- Insulating former for one stator coil: 48 turns of 0.75 mm wire, 0.83 mm over the enamel.
- Datum: radius 41.5 mm on the tooth's centre line, at the middle of the stack.
- Tooth: 7 mm wide, 90 ±0.25 mm long. The former is pushed on from outside, until it seats on the tooth's flat steel shoe at radius 41.5 mm.
- Neighbouring teeth lie at 20°; a 0.35 mm film stands midway between coils.
- Steel ring outside: flats at radius 54.5 mm, along the stack only. It slides on from the front, over the fitted formers.
- Two 1 mm terminal pins at the rear, at radius 54.6 mm and 3.2 mm each side of centre.
- A circuit board rests 10.5 mm behind the stack and must be held level.
- 600 V AC to the steel; trip at 150 °C; later potted in epoxy.
- 108,000 a year.

Heat and thin walls choose the plastic: PPS-GF40 bears 150 °C and fills sections of about 1 mm.

The former is 12.7 mm deep, which ends at radius 54.2 mm, 0.3 mm inside the steel ring. Flanges 1.05 mm thick leave room for 12 turns side by side, 12 × 0.83 = 10 mm. Layers of 12, 12, 12, 8 and 4 turns follow the wedge of the slot, so the flanges are 13.9 mm wide inside and 18.2 mm outside.

The opening is 7.2 mm at its narrowest and widens toward the bore by 0.6° a side, which frees it from the tool. Corners of R1.5 under the wire spare its enamel.

Two bosses at the rear hold the pins 3 mm deep. They lie behind the steel ring, which must slide on from the front. A narrow rest on each flange carries the board.

The part in CadQuery (millimetres):

```python
"""Bobbin."""

import math
import cadquery as cq

STACK_L = 90
TOOTH_W = 7
SHOE_AT = 41.5
BOBBIN_AT, BOBBIN_L, BOBBIN_WALL, BOBBIN_DRAFT, BOBBIN_FILLET = SHOE_AT, 12.7, 1.05, 0.6, 0.5  # flange and resin put 1.1 of solid insulation between wire and iron
BOBBIN_PLAY, BOBBIN_END_PLAY = 0.1, 0.4  # a side; the stack is made to height within half a sheet
BOBBIN_TUBE, BOBBIN_TUBE_R, BOBBIN_H, BOBBIN_FLANGES = (9.2, 93.2), 1.5, 105, (13.9, 18.2)
TERMINAL_D = 1
TERMINAL_IN = 3
TERMINAL_AT = (54.6, 3.2)
TERMINAL_BOSS = (2.8, 4)
REST_W = 2.4
RING_LEVEL = 10.5
TERMINAL_FIT = 0.01


def lean(height, degrees):
    return height * math.tan(math.radians(degrees))


BOSS_X = BOBBIN_L - BOBBIN_WALL
TERMINAL_SPOTS = [(TERMINAL_AT[0] - BOBBIN_AT, side * TERMINAL_AT[1]) for side in (1, -1)]  # start, finish
TERMINAL_FLOOR = TERMINAL_IN - BOBBIN_H / 2

ON_TUBE = cq.selectors.BoxSelector(
    (0.01, -BOBBIN_TUBE[0] / 2 - 0.01, -BOBBIN_TUBE[1] / 2 - 0.01),
    (BOBBIN_L - 0.01, BOBBIN_TUBE[0] / 2 + 0.01, BOBBIN_TUBE[1] / 2 + 0.01),
)


def bobbin_body():
    """x runs outward along the tooth. At the rear, each flange has a rest for the connection board, and the outer one two bosses for the terminals."""
    body = (
        cq.Workplane("XY")
        .box(BOBBIN_L, *BOBBIN_TUBE, centered=(False, True, True))
        .edges("|X")
        .fillet(BOBBIN_TUBE_R)
    )
    for face, way, width in ((0, 1, BOBBIN_FLANGES[0]), (BOBBIN_L, -1, BOBBIN_FLANGES[1])):
        ridge = face + way * (BOBBIN_WALL + lean(width / 2, BOBBIN_DRAFT))
        for half, front, rear in ((width / 2, BOBBIN_H / 2, BOBBIN_H / 2), (REST_W / 2, 0, STACK_L / 2 + RING_LEVEL)):
            edge = ridge - way * lean(half, BOBBIN_DRAFT)
            body = body.union(
                cq.Workplane("XY", origin=(0, 0, front))
                .polyline([(face, -half), (edge, -half), (ridge, 0), (edge, half), (face, half)])
                .close()
                .extrude(-(front + rear))
            )
    body = body.edges(ON_TUBE).edges("not |X").fillet(BOBBIN_FILLET)
    bosses = (
        cq.Workplane("XY", origin=(0, 0, -BOBBIN_H / 2))
        .pushPoints([(BOSS_X, y) for _, y in TERMINAL_SPOTS])
        .box(TERMINAL_SPOTS[0][0] - BOSS_X + TERMINAL_BOSS[0] / 2, *TERMINAL_BOSS, centered=(False, True, False))
    )
    return body.union(bosses)


def tooth_way():
    section = (
        cq.Sketch()
        .rect(
            TOOTH_W + 2 * BOBBIN_PLAY + 2 * lean(BOBBIN_L, BOBBIN_DRAFT),
            STACK_L + 2 * BOBBIN_END_PLAY + 2 * lean(BOBBIN_L, BOBBIN_DRAFT),
        )
        .vertices()
        .fillet(BOBBIN_FILLET)
    )
    return cq.Workplane("YZ").placeSketch(section).extrude(BOBBIN_L, taper=BOBBIN_DRAFT)


terminal_holes = (
    cq.Workplane("XY", origin=(0, 0, TERMINAL_FLOOR))
    .pushPoints(TERMINAL_SPOTS)
    .circle((TERMINAL_D - TERMINAL_FIT) / 2)
    .extrude(-TERMINAL_IN)
)

result = bobbin_body().cut(tooth_way()).cut(terminal_holes)
```
